- Removable lid on the side of a 40 x 60 mm box-section arm. Behind it are a circuit board's sockets, and a coiled lead enters through it.
- Datum: the lead's axis; u runs across the arm toward its back, v along it, in mm.
- Openings to cover: a window from u -15 to 9 and v -94 to -50, and an 18 mm port round the datum, through which the lead's plug is dropped.
- M3 threads in the arm at u -4, v -101, -35 and 17.
- The arm's side is flat from u -19 to 35.
- A 1 mm rubber gasket lies between, pressed to 0.85.
- The lead's strain relief bushing snaps into a 12 mm hole with two flats 10.8 apart along v, in a panel of up to 2.4 mm.
- It meets blast spray, melt water and tugs on the lead.
- Ten a year.

The lid lies outside, in spray and water, and has to stay flat between three screws. Stainless 304 sheet of 1.5 mm does that without a coating, and is within the bushing's 2.4 mm limit. At ten a year the whole outline is laser cut in one go, with no bends.

It measures 33 x 128 mm with 4 mm corners, from u -19 to 14 and v -106 to 22. Its front edge stops where the arm's flat begins. That leaves a band of at least 4 mm for the gasket beside the window and 5 beside the port.

Three 3.4 mm holes take the M3 screws. One stands between the two openings, so the long lid is held there too.

The bushing's hole, 12 mm with flats at 10.8, keeps the bushing from turning when the coil twists. Since the lead is gripped by the lid, the two come off together, and the plug then passes through the port.

The part in OpenSCAD (millimetres):

```openscad
// Hatch. The lead's axis, the brief's datum, stands at x 8, y 160: x is u + 8 and y is v + 160. z is the thickness, from the outer face inward.

$fn = 96;

CLEAR_3 = 3.4;  // ISO 273, medium
GRIPS_AT = [[8, 160], [20, 290]];  // where the coiled lead and another lead pass the arm's side; the lid has only the first one's hole
HATCH = [-11, 22, 54, 182];
HATCH_T = 1.5;
HATCH_SCREWS = [[4, 59], [4, 125], [4, 177]];
GRIPS = [[12, 10.8, 2.4, 6.4, 16], [10, 9, 2.1, 5.6, 14]];  // their bushings: hole, its flats, neck, head's height, length

eps = 0.01;


// Rounds the outer corners of a shape.
module blended(r) {
    offset(r = r) offset(delta = -r) children();
}

module oblong(u0, u1, v0, v1, r) {
    blended(r) translate([u0, v0]) square([u1 - u0, v1 - v0]);
}

module discs(d, centres) {
    for (c = centres) translate(c) circle(d = d);
}

// Round hole with two flats, for the strain relief bushing.
module grip_hole(at, grip) {
    d = grip[0];
    flats = grip[1];
    translate(at) blended(2.5) intersection() {
        circle(d = d);
        square([2 * d, flats], center = true);
    }
}

module hatch_outline() {
    oblong(HATCH[0], HATCH[1], HATCH[2], HATCH[3], 4);
}

difference() {
    linear_extrude(HATCH_T) hatch_outline();
    translate([0, 0, -eps]) linear_extrude(HATCH_T + 2 * eps) {
        discs(CLEAR_3, HATCH_SCREWS);
        grip_hole(GRIPS_AT[0], GRIPS[0]);
    }
}
```
